- Carries a robot's elbow from its shoulder, on one side only. 1,200 a year, indoors.
- Datum: shoulder axis and the robot's middle plane. The elbow axis is 270 mm up.
- Shoulder reducer: output face 72 beside the middle plane, hub Ø63, eight M8 on Ø42, Ø4 pin at radius 27. Peak 204 N m.
- Elbow reducer: same face plane, hub Ø52, eight M6 on Ø32, Ø4 pin at radius 21.5. Peak 96 N m.
- Both neighbouring castings end at 68; keep a running gap under 1 mm.
- About 17 kg hang in the middle plane beyond the elbow.
- Two shoulder lugs, at radii 56 to 75 and reaching to 86, strike polyurethane blocks 35 x 20 x 16. These lie at radius 63.5, 22° each side of the line to the elbow, and pass on 11 kN.
- Two Ø20 x 10 buffers meet the elbow's stop screws at radius 52.
- A cover goes over it: inside 84 wide at the beam, radii 86 and 67.5 at the ends. Four M3 screws hold it from front and rear, 84 and 186 up and 80 beside the middle plane.
- The robot's harness runs up the outer side under the cover, and swings in past both hubs. Its two clips sit 92 and 188 up, 12 to the rear, and an earth wire 116 up, 24 to the front; each takes an M4 screw.
- A Ø4 pin through the arm into each neighbour sets that axis to zero: 48 straight above the shoulder axis, and at radius 60 below the elbow axis, 23.5° to the rear.

The load hangs about 92 mm beside the beam, so the arm is twisted by 17 × 9.81 × 0.092 = 15 N m. That calls for a closed box: 80 by 46 mm outside, with walls of about 6. A sand core makes the hollow in one piece, and A356 pours well at this wall. Three round holes in the outer wall support the core and let the sand out.

The hollow starts 81 mm above the shoulder axis, so the metal is solid over the blocks that take 11 kN. The lugs run into two milled channels, each closed at its block.

The inner face is milled at 68.8, which leaves 0.8 mm to both neighbours. Pilot bores centre the reducers, and reamed holes take the pins. Eight M8 at 27 N m hold about 425 N m by friction, twice the peak. A milled rim, 0.7 mm inside the cover, locates it.

The model, in build123d:

```python
"""Upper arm."""

from collections import namedtuple
from functools import cache
from itertools import count
from math import asin, cos, degrees, radians, sin, tan
from build123d import *

ARM_LENGTH = 270
TRAVEL = {"J1": (-170, 170), "J2": (-135, 100), "J3": (-76, 119), "J4": (-190, 190), "J5": (-120, 120), "J6": (-360, 360)}
DRAFT, STOCK, CAST_WALL, COVER_WALL, LEAD_IN = 1, 2, 6, 2.5, 0.4
RUN_GAP, COVER_PLAY = 0.8, 0.7  # between links, and between a cover's rim and its milled seat: a 1 mm wire stays out
LINK_FACE, HUB_RELIEF, OUTPUT_FACE = 68, 70, 72
ARM_FACE = LINK_FACE + RUN_GAP
DRUM_R = (88.5, 70)
BEAM_HALF = 44.5
ARM_HALF, NECK_FRONT, ARM_SOLE, HUB_TOP, ARM_TOP, CLIP_SEAT = 40, -16, 85, 92, 115, 116
SOLE_HALF, SOLE_STOCK = BEAM_HALF - COVER_WALL - COVER_PLAY, 43.5
ARM_RISE, ARM_HOLLOW = (12, 48), 81  # the beam is solid over the J2 buffers
ARM_COVER_SCREWS, ARM_COVER_SCREW_Y = (84, 186), -80
Cup = namedtuple("Cup", "flange body hub spline bolts out_bolts out_screw seat back shaft")
J2_UNIT = Cup(107, 86, 63, 57, 96, 42, 8, 28, 38, 14)  # size 25
J3_UNIT = Cup(93, 72, 52, 47, 82, 32, 6, 24, 33, 11)  # size 20
J5_UNIT = Cup(76, 62, 40, 43, 69, 24, 4, 19, 22, 8)  # flat size 17
Hollow = namedtuple("Hollow", "ring body spigot shaft bore ring_bolts body_bolts screw count step seat end")
J1_UNIT = Hollow(110, 86, 60, 38, 29, 102, 76, 4, 12, 22, 44, 74)  # size 25
J4_UNIT = Hollow(80, 60, 44, 25, 19, 73, 53, 3, 8, 18, 42, 66)  # size 17
J2_BUFFER = (35, 20, 16)
J2_BUFFER_ANGLE = 22
LUG_TOP = 86
LUG_WAY = (50, 76.5)
J3_STOP_R, J3_STOP_ANGLES, STOP_HEAD, OVERRUN, BUFFER_D, BUFFER_HEIGHT = 52, (180, 90), 16, 0.5, 20, 10
BUFFER_SEAT = ARM_FACE + BUFFER_HEIGHT + 0.5
PIN = 4
PIN_DEPTH = 5
PITCH = {2.5: 0.45, 3: 0.5, 4: 0.7, 5: 0.8, 6: 1, 8: 1.25, 10: 1.5}
CENTRE = [(0, 0)]


def polar(r, angle, about=(0, 0)):
    return about[0] + r * cos(radians(angle)), about[1] + r * sin(radians(angle))


def circle_of(d, count, start=0, about=(0, 0)):
    return [polar(d / 2, start + 360 * k / count, about) for k in range(count)]


def corners(width, height, about=(0, 0)):
    return [(about[0] + u * width / 2, about[1] + v * height / 2) for u, v in ((1, 1), (-1, 1), (-1, -1), (1, -1))]


def shifted(points, by):
    return [(u + by[0], v + by[1]) for u, v in points]


def flipped(points):
    """The same places as seen from the opposite side."""
    return [(u, -v) for u, v in points]


ELBOW_AXIS = (0, ARM_LENGTH)


def past_j3_stops(*angles):
    """Places on the upper arm that the two stop screws reach, so many degrees after they touch their buffers."""
    return [polar(J3_STOP_R, start - limit + hand * (OVERRUN + angle), ELBOW_AXIS)
            for start, limit, hand in zip(J3_STOP_ANGLES, TRAVEL["J3"], (1, -1)) for angle in angles]


BUFFERS, STOP_WAYS = past_j3_stops(2 * degrees(asin((STOP_HEAD + BUFFER_D) / 4 / J3_STOP_R))), past_j3_stops(2.5, -5, -12.5)
J2_REFERENCE = (48, 90)
J3_REFERENCE = (60, 293.5)
ARM_REFERENCES = [polar(*J2_REFERENCE), polar(*J3_REFERENCE, ELBOW_AXIS)]
OUTPUT_SCREWS = {J2_UNIT: circle_of(J2_UNIT.out_bolts, 8), J3_UNIT: circle_of(J3_UNIT.out_bolts, 8),
                 J5_UNIT: [at for turn in (45, 90, 135) for at in circle_of(J5_UNIT.out_bolts, 2, turn)]}
OUTPUT_DOWELS = {J1_UNIT: circle_of(J1_UNIT.ring_bolts, 1), J2_UNIT: [polar(27, 22.5)], J3_UNIT: [polar(21.5, 22.5)],
                 J4_UNIT: circle_of(J4_UNIT.ring_bolts, 1), J5_UNIT: circle_of(J5_UNIT.out_bolts, 2)}
ARM_CLIPS = [(12, 92), (12, 188)]
ARM_CORE_HOLES = [(-10, 98), (12, 140), (-12, 182)]
ARM_EARTH = (-24, 116)
TOP, NEAR, REAR = Plane.XY, Plane.XZ, Plane.YZ
FAR = Plane((0, 0, 0), (1, 0, 0), (0, 1, 0))
FRONT = Plane((0, 0, 0), (0, -1, 0), (-1, 0, 0))
Cut = namedtuple("Cut", "kind name size top floor at cored turn", defaults=(CENTRE, 0, 0))


def sector(radii, start, end, corner):
    """A piece of a ring; each end is (angle, offset): a line so far counter-clockwise of that radius."""
    (a, b), (c, d) = ([polar(r, angle + degrees(asin(offset / r))) for angle, offset in (start, end)] for r in radii)
    with BuildSketch() as piece:
        with BuildLine():
            RadiusArc(a, b, -radii[0])
            RadiusArc(c, d, -radii[1])
            Line(a, c)
            Line(b, d)
        make_face()
        fillet(piece.vertices(), corner)
    return piece.face()


def lug_ways():
    """The two channels in the upper arm, seen from the robot's middle plane; a buffer lies at the closed end of each."""
    half, mouth = J2_BUFFER[0] / 2, 70
    return [sector(LUG_WAY, (J2_BUFFER_ANGLE - 90, -half), (mouth - 90, 0), 5.2), sector(LUG_WAY, (-mouth - 90, 0), (-J2_BUFFER_ANGLE - 90, half), 5.2)]


@cache
def arm_rim():
    """The milled outline over which the arm cover fits."""
    inset = COVER_WALL + COVER_PLAY
    with BuildSketch() as rim:
        Rectangle(2 * SOLE_HALF, ARM_LENGTH, align=(Align.CENTER, Align.MIN))
        Circle(DRUM_R[0] - inset)
        with Locations(ELBOW_AXIS):
            Circle(DRUM_R[1] - inset)
        fillet([v for v in rim.vertices() if abs(abs(v.X) - SOLE_HALF) < 0.01], 3.1)
    return rim.face()


ARM_CUTS = [
    (FAR, [
        Cut("face", "inner face", (190, 410, 10), 4 - ARM_FACE, -ARM_FACE, [(0, -110)]),
        Cut("rim", "seat of the cover", arm_rim().rotate(Axis.Z, 180), -ARM_FACE, -ARM_SOLE - 1),
        Cut("recess", "J2 hub relief", 2 * LUG_WAY[1], -ARM_FACE, -HUB_RELIEF),
        Cut("recess", "J3 hub relief", J3_UNIT.body + 3, -ARM_FACE, -HUB_RELIEF, flipped([ELBOW_AXIS])),
        Cut("seat", "J2 pilot", J2_UNIT.hub, -HUB_RELIEF, -OUTPUT_FACE),
        Cut("seat", "J3 pilot", J3_UNIT.hub, -HUB_RELIEF, -OUTPUT_FACE, flipped([ELBOW_AXIS])),
        *[Cut("channel", "way of a J2 lug", channel, -HUB_RELIEF, -LUG_TOP - 1) for channel in lug_ways()],
        Cut("recess", "buffer seats", BUFFER_D, -ARM_FACE, -BUFFER_SEAT, flipped(BUFFERS)),
        Cut("recess", "ways of the J3 stop screws", STOP_HEAD + 3, -ARM_FACE, -BUFFER_SEAT, flipped(STOP_WAYS)),
        Cut("drill", "J2 output screws", 9, -OUTPUT_FACE, -HUB_TOP - 1, OUTPUT_SCREWS[J2_UNIT]),
        Cut("drill", "J3 output screws", 6.6, -OUTPUT_FACE, -HUB_TOP - 1, flipped(shifted(OUTPUT_SCREWS[J3_UNIT], ELBOW_AXIS))),
        Cut("ream", "dowels", PIN, -OUTPUT_FACE, -OUTPUT_FACE - PIN_DEPTH - 1, flipped(OUTPUT_DOWELS[J2_UNIT] + shifted(OUTPUT_DOWELS[J3_UNIT], ELBOW_AXIS))),
        Cut("ream", "references", PIN, -ARM_FACE, -ARM_SOLE - 1, flipped(ARM_REFERENCES))]),
    (NEAR, [Cut("recess", "J2 screw seat", 60, HUB_TOP + 12, 83)]),
    (NEAR, [
        Cut("recess", "J3 screw seat", 46, HUB_TOP, ARM_SOLE, [ELBOW_AXIS]),
        Cut("recess", "clip and earth seats", 20, CLIP_SEAT + STOCK, CLIP_SEAT, ARM_CLIPS + [ARM_EARTH]),
        Cut("drill", "ways of the reference pin", 8, ARM_TOP + 1, ARM_SOLE, ARM_REFERENCES),
        Cut("tap", "clip and earth screws", 4, CLIP_SEAT, CLIP_SEAT - 10, ARM_CLIPS + [ARM_EARTH])]),
    (FRONT, [Cut("tap", "cover screws", 3, SOLE_HALF, SOLE_HALF - 11.5, [(-ARM_COVER_SCREW_Y, z) for z in ARM_COVER_SCREWS])]),
    (REAR, [Cut("tap", "cover screws", 3, SOLE_HALF, SOLE_HALF - 11.5, [(ARM_COVER_SCREW_Y, z) for z in ARM_COVER_SCREWS])]),
]


def cone(d0, d1, z0, z1, at=(0, 0), side=TOP):
    return Solid.make_cone(d0 / 2, d1 / 2, z1 - z0, Plane(side.from_local_coords((*at, z0)), side.x_dir, side.z_dir))


def outline(points, radius=0):
    """A polygon; a third number rounds that corner, and radius rounds all others."""
    with BuildSketch() as sketch:
        Polygon(*[p[:2] for p in points], align=None)
        for p in points:
            if r := p[2] if len(p) > 2 else radius:
                fillet(sketch.vertices().sort_by_distance((*p[:2], 0))[0], r)
    face = sketch.face()
    return face if face.normal_at().Z > 0 else -face


def oblong(u0, u1, v0, v1, radius=0):
    return outline([(u0, v0), (u1, v0), (u1, v1), (u0, v1)], radius)


def prism(face, z0, z1, side=TOP):
    return side.offset(z0) * Solid.extrude(face, (0, 0, z1 - z0))


def drafted(face, z0, z1, side=TOP, draft=DRAFT):
    return side.offset(z0) * Solid.extrude_taper(face, (0, 0, z1 - z0), draft)


def spun(points):
    """A profile of (radius, z) revolved about z."""
    return Solid.revolve(NEAR * outline(points), 360, Axis.Z)


def cutter(cut, at, side):
    """What one machined feature takes away."""
    if cut.kind in ("face", "window"):
        width, height, corner = cut.size
        return [prism(Pos(at) * Rot(0, 0, cut.turn) * outline(corners(width, height), corner), cut.floor, cut.top + 0.5, side)]
    if cut.kind in ("island", "channel"):
        return [prism(cut.size, cut.floor, cut.top + 0.5, side)]
    if cut.kind == "rim":
        return [prism(oblong(-500, 500, -500, 500), cut.floor, cut.top + 0.5, side) - prism(cut.size, cut.floor - 1, cut.top + 1, side)]
    r, top, floor = cut.size / 2, cut.top, cut.floor
    points = [(0, top + 0.5), (r, top + 0.5), (r, floor)]
    if cut.kind == "seat":
        points[1:2] = [(r + LEAD_IN, top + 0.5), (r + LEAD_IN, top), (r, top - LEAD_IN)]
    if cut.kind == "chamfer":
        points[1:2] = [(r + top - floor, top + 0.5), (r + top - floor, top)]
    if cut.kind in ("back face", "drill", "tap", "ream"):
        points[:2] = [(0, top), (r, top)]
    if cut.kind == "tap":
        r -= PITCH[cut.size] / 2
        points += [(r, floor), (r, floor := floor - 2 * PITCH[cut.size])]
    if cut.kind == "ream":
        points += [(r := r - 0.1, floor), (r, floor := floor - 0.8)]
    point = r * tan(radians(20)) if cut.kind in ("drill", "tap", "ream") else 0
    return [side.location * Pos(at) * spun(points + [(0, floor - point)])]


def machine(sides):
    """Takes the listed features out of the part that is being built."""
    for side, cuts in sides:
        for cut in cuts:
            add([tool for at in cut.at for tool in cutter(cut, at, side)], mode=Mode.SUBTRACT)


def arm_plan(half):
    """The beam and its hubs; a notch ahead of the elbow's neck lets the harness swing in."""
    notch = ARM_LENGTH - 59
    with BuildSketch() as plan:
        add(outline([(half, 0), (half, ARM_LENGTH - 36, 10), (30, ARM_LENGTH - 6), (NECK_FRONT, ARM_LENGTH - 6), (NECK_FRONT, notch, 7),
                     (-32, notch, 8), (-half, notch + 0.9 * (half - 32), 1.5), (-half, 0)]))
        Circle(half + 2)
        with Locations(ELBOW_AXIS):
            Circle(half - 6)
    return plan.face()


def arm_profile(inset, start, end):
    """The beam from the front: it rises from both hubs to its full depth."""
    low, hub, top = -ARM_FACE - inset if inset else -50, inset - HUB_TOP, inset - ARM_TOP
    fall = [(top, end, 5)] if inset else [(top, ARM_LENGTH - 40, 8), (hub, ARM_LENGTH - 26, 3), (hub, end)]
    rise = [(top, start, 3)] if inset else [(hub, start), (hub, ARM_RISE[0], 8), (top, ARM_RISE[1], 20)]
    return outline([(low, start, 3), *rise, *fall, (low, end, 5)])


@cache
def upper_arm_skin():
    back, ring = ARM_FACE - STOCK, DRUM_R[0] - COVER_WALL - COVER_PLAY + STOCK
    with BuildPart() as arm:
        add(drafted(arm_plan(ARM_HALF), back, ARM_TOP + 1, NEAR))
        add(prism(arm_profile(0, -60, ARM_LENGTH + 50), -60, 60, REAR), mode=Mode.INTERSECT)
        add(drafted(arm_plan(SOLE_STOCK), back, ARM_SOLE, NEAR))
        add(cone(BUFFER_D + 8, BUFFER_D + 7, back, ARM_SOLE, BUFFERS[1], NEAR))
        add([cone(16, 14, ARM_TOP - 1, CLIP_SEAT + STOCK, at, NEAR) for at in ARM_CLIPS + [ARM_EARTH]])
        add(NEAR * spun([(77, back), (ring, back), (ring - 0.3, 80), (77.5, 80)]))  # guard ring round the harness slot
    return arm.part


@cache
def upper_arm_core():
    half = ARM_HALF - CAST_WALL - 0.5
    with BuildPart() as core:
        add(prism(arm_profile(CAST_WALL, ARM_HOLLOW, ARM_LENGTH - 68), -half, half, REAR))
        fillet(core.faces().filter_by(Axis.X).edges(), 2.5)
        add([cone(22, 20, ARM_TOP - CAST_WALL - 1, ARM_TOP + 25, at, NEAR) for at in ARM_CORE_HOLES])
    return core.part


skin = upper_arm_skin()
core = upper_arm_core()
sides = ARM_CUTS

with BuildPart() as link:
    add(skin)
    if core:
        add(core, mode=Mode.SUBTRACT)
    machine(sides)

result = link.part
```
